- This is the moving jaw of an electric gripper; it carries the user's finger. Datum: midway between its ball rows, below the finger's dowel; X is travel, +Y faces the pinion.
- Finger: two M4 screws at x = ±12, a 4 mm dowel at 0. Its foot must clear the guide head's top at z = 4.
- Balls: 4.5 mm, rows at y = ±5.5, in 29 mm cages that move half as far as the slide's 32.5 mm. The channel is 12 mm wide, its floor at z = -6.
- Rack below: 40 × 9 × 7 mm, top at z = -3.8, y from -3.5 to 5.5, M2.5 screws at x = ±6.28. The pinion's top runs at z = -4.3.
- A plate closes each end: M2 at z = -1, 1 mm pin at z = 2.5.
- Room: 25 mm to either side of the dowel.
- Loads: 300 N along X, 50 mm above the finger seat; at worst 773 N.
- 1,000 a year.

Length comes first. A 29 mm cage that lags by 16.25 mm needs 45.25 mm between the end plates, so the slide is 46 mm long.

It is milled and tapped from soft 100Cr6 flat bar, then hardened to 60 HRC, and the raceways are form-ground to 2.34 mm radius. This steel hardens right through so slim a body: no soft core is left for the threads, and the thin walls beside them are brittle. So the threads are plugged for the quench, the slide is tempered at once, and after grinding each one is checked for cracks. Cones at both ends lead the balls in.

The body is 10 mm wide, but only 6 mm remains between the grooves' reliefs. An M4 thread leaves 1 mm of wall on each side there, which makes it the slide's weakest section. The top stands at z = 6, 2 mm above the head.

The rack's screws shouldn't carry its thrust. A lip backs the rack against the pinion's push, and shoulders at its ends take the thrust: 773 N / (1.9 × 1.8 mm) = 226 MPa. On the pinion's side the underside is cut up to z = -3.8, which leaves 0.5 mm over the teeth.

The part in CadQuery (millimetres):

```python
"""Slide. Its origin lies between its two rows of balls; the pinion is on the +Y side."""

import math
import cadquery as cq

PITCH = {2: 0.4, 2.5: 0.45, 3: 0.5, 4: 0.7, 5: 0.8, 12: 1.5}
DRILL_POINT = 140
TAP_LEAD, RUN_OUT = 2.5, 1.6  # pitches: the tap's tip beyond the full thread, and drilled hole under that tip
LEAD = 0.3  # lead-in chamfers
JAW_Y = 14
CHANNEL_W = 12
BALL_D = 4.5
PRELOAD = 0.001
RACE_R = 0.52 * BALL_D  # each flank is hollow, so that a ball bears on its whole width
RACE_SHIFT = RACE_R - BALL_D / 2 + PRELOAD  # from a ball's centre to the centre of a flank
RELIEF_W, RELIEF = 0.8, 2.5  # grinding relief, from a ball's centre
SLIDE_L, SLIDE_W, SLIDE_UP, SLIDE_DOWN = 46, 10, 6, 5.6  # up and down from the balls
SLIDE_OUT = 22  # from the finger's dowel to the outer end
SLIDE_IN, SLIDE_MID = SLIDE_L - SLIDE_OUT, SLIDE_OUT - SLIDE_L / 2
ROW_Y = (CHANNEL_W + SLIDE_W) / 4
RACE_MOUTH_D, RACE_MOUTH_ANGLE = BALL_D + 1, 60  # leads the balls into the slide's raceways
FINGER_X, FINGER_M, FINGER_PIN_D = 12, 4, 4
FINGER_PIN_IN = 5
KEEPER_SCREW_Z = -1
KEEPER_PIN_Z = 2.5
KEEPER_THREAD = 4.6
KEEPER_PIN_D = 1
KEEPER_PIN_IN = 3
RACK_SEAT, RACK_PLAY = 3.8, 0.1  # under the balls; between the shoulders
RACK_L = 40
RACK_W = 9
RACK_CORNER = 1.6
RACK_THREAD = 4.5
MODULE = 1
TEETH = 18
SHIFT = 0.5
PITCH_R = MODULE * TEETH / 2
RACK_LINE = JAW_Y - PITCH_R - SHIFT * MODULE  # from the slide's middle
RACK_TIP = RACK_LINE + MODULE
RACK_BACK = RACK_TIP - RACK_W
RACK_PITCH = math.pi * MODULE
RACK_SCREWS = [(side * 2 * RACK_PITCH, 0) for side in (-1, 1)]  # each behind a tooth, where the rack has most metal round a counterbore


def turned(points):
    """A turned piece about Z, from its half section on XZ."""
    return cq.Workplane("XZ").polyline(points).close().revolve(360, (0, 0, 0), (0, 1, 0))


def point_length(d):
    return d / 2 / math.tan(math.radians(DRILL_POINT / 2))


def drilled(d, depth):
    """A blind hole with the drill's point, down from the origin."""
    return turned([(0, 0), (d / 2, 0), (d / 2, -depth), (0, -depth - point_length(d))])


def sunk(d, depth):
    """A flat-bottomed hole, down from the origin."""
    return cq.Workplane("XY").circle(d / 2).extrude(-depth)


def tapped(m, depth):
    """A blind thread that is full to this depth, with the tap's lead and the drill's run-out, down from the origin."""
    pilot = drilled(m - PITCH[m], depth + (TAP_LEAD + RUN_OUT) * PITCH[m])
    return pilot.union(sunk(m, depth + TAP_LEAD * PITCH[m]))


def reamed(d, depth):
    """A blind dowel hole over its drilled pilot, down from the origin."""
    return drilled(round(d - 0.2, 1), depth + 1).union(sunk(d, depth))


def raceway(y):
    """Across a row of balls: a pointed arch to either side, touched at 45 degrees, with a relief at its root."""
    shift = RACE_SHIFT / math.sqrt(2)
    tip = math.sqrt(RACE_R**2 - shift**2) - shift
    touch = (RACE_R - RACE_SHIFT) / math.sqrt(2)
    arch = (
        cq.Workplane("YZ", origin=(0, y, 0))
        .moveTo(tip, 0)
        .threePointArc((touch, touch), (0, tip))
        .threePointArc((-touch, touch), (-tip, 0))
        .threePointArc((-touch, -touch), (0, -tip))
        .threePointArc((touch, -touch), (tip, 0))
        .close()
        .extrude(SLIDE_L, both=True)
    )
    relief = cq.Workplane("YZ", origin=(0, y, 0)).rect(2 * RELIEF, RELIEF_W).extrude(SLIDE_L, both=True)
    return arch.union(relief)


OUTER_END = cq.Plane(origin=(SLIDE_OUT, 0, 0), xDir=(0, 1, 0), normal=(1, 0, 0)).location
INNER_END = cq.Plane(origin=(-SLIDE_IN, 0, 0), xDir=(0, -1, 0), normal=(-1, 0, 0)).location
RACE_MOUTH_L = RACE_MOUTH_D / 2 / math.tan(math.radians(RACE_MOUTH_ANGLE / 2))

slide = (
    cq.Workplane("XY", origin=(SLIDE_MID, 0, -SLIDE_DOWN))
    .box(SLIDE_L, SLIDE_W, SLIDE_UP + SLIDE_DOWN, centered=(True, True, False))
    .edges("|X and >Z")
    .chamfer(LEAD)
)
for y in (-ROW_Y, ROW_Y):
    slide = slide.cut(raceway(y))

# A lip backs the rack against the pinion's push, and two shoulders take its thrust; their inner halves give way to the pinion.
rack_seat = (
    cq.Workplane("XY", origin=(0, RACK_BACK, -SLIDE_DOWN))
    .box(RACK_L + RACK_PLAY, RACK_W, SLIDE_DOWN - RACK_SEAT, centered=(True, False, False))
    .edges("|Z")
    .fillet(RACK_CORNER)
)
pinion_side = cq.Workplane("XY", origin=(0, 0, -SLIDE_DOWN)).box(
    2 * SLIDE_IN, SLIDE_W / 2, SLIDE_DOWN - RACK_SEAT, centered=(True, False, False)
)
slide = slide.cut(rack_seat.union(pinion_side))

for x, y in RACK_SCREWS:
    screw = tapped(2.5, RACK_THREAD).rotate((0, 0, 0), (1, 0, 0), 180)
    slide = slide.cut(screw.translate((x, y, -RACK_SEAT)))

slide = (
    slide.copyWorkplane(cq.Workplane("XY", origin=(0, 0, SLIDE_UP)))
    .pushPoints([(-FINGER_X, 0), (FINGER_X, 0)])
    .cskHole(FINGER_M, FINGER_M + 2 * LEAD, 90)
)
slide = slide.cut(reamed(FINGER_PIN_D, FINGER_PIN_IN).translate((0, 0, SLIDE_UP)))

keeper_screw = tapped(2, KEEPER_THREAD).translate((0, KEEPER_SCREW_Z, 0))
keeper_pin = drilled(KEEPER_PIN_D, KEEPER_PIN_IN + LEAD).translate((0, KEEPER_PIN_Z, 0))
race_mouth = turned([(0, 0), (RACE_MOUTH_D / 2, 0), (0, -RACE_MOUTH_L)])
race_mouths = [race_mouth.translate((y, 0, 0)) for y in (-ROW_Y, ROW_Y)]
for end in (OUTER_END, INNER_END):
    for tool in (keeper_screw, keeper_pin, *race_mouths):
        slide = slide.cut(cq.Workplane(obj=tool.val().moved(end)))

result = slide
```
